Two 6 mm acrylic doors meet in the middle of an enclosure's front. Please design the one piece that they close against and that keeps them shut.

Take the doors' outer face as datum. Their inner faces lie 6 mm behind it. Each door carries a steel strike, 1 mm thick, 14 wide and 11 high, centred 10.5 mm to either side of the middle and 7.5 mm above the floor rail. The rail is 25 mm wide, flush with the datum, and has a 6.4 mm slot along the middle of its top that takes M5 sliding nuts.

Two disc magnets are in stock for this, 8 mm across and 3 mm thick, good for about 9 N on a strike. Doors get pushed shut by hand, many times a day. Ten pieces a year.

The piece has to sit on the rail, put its face exactly where the strikes arrive, and hold two magnets. Door and strike together reach 7 mm behind the datum, and the slot lies at 12.5 mm, so the face stands 5.5 mm in front of the screw's axis.

I mill it from acetal plate, 36 × 15 × 14 mm, with 3 mm corner radii. Acetal takes the doors' knocks quietly, and it is tough enough for a press fit: the magnets' seats are 7.9 mm for 8 mm discs. They are 3 mm deep, so the magnets end flush and touch the strikes. They lie 10.5 mm either side of the middle and 7.5 mm up, opposite the strikes' centres, with at least 2.5 mm of plastic above them.

One 5.5 mm hole takes an M5 screw into a nut in the slot. With the screw loose, the stop slides sideways to meet both doors.

The model, in FreeCAD:

```python
"""Door stop. The origin lies on the screw's axis at the rail's top, 12.5 mm behind the doors' outer face; +Y points into the enclosure."""

import FreeCAD as App
import Part
from FreeCAD import Vector

SIDES = (-1, 1)
CLEAR = {3: 3.4, 4: 4.5, 5: 5.5, 6: 6.6}
BAR = 25
PANE_T = 6
STOP_SIZE = (36, 15, 14)
CATCH, CATCH_SEAT, CATCH_X, CATCH_Z, STRIKE = (8, 3), 7.9, 10.5, 7.5, (14, 11, 1)  # a magnet in the stop holds each door by a steel strike, with about 9 N

STOP_FACE = PANE_T + STRIKE[2] - BAR / 2

length, depth, height = STOP_SIZE
stop = Part.makeBox(length, depth, height, Vector(-length / 2, STOP_FACE, 0))
stop = stop.makeFillet(3, [e for e in stop.Edges if e.BoundBox.ZLength > height / 2])

holes = [Part.makeCylinder(CLEAR[5] / 2, height + 2, Vector(0, 0, -1))]
for s in SIDES:
    holes.append(Part.makeCylinder(CATCH_SEAT / 2, CATCH[1], Vector(s * CATCH_X, STOP_FACE, CATCH_Z), Vector(0, 1, 0)))
stop = stop.cut(holes)

result = stop
Part.show(result)
```
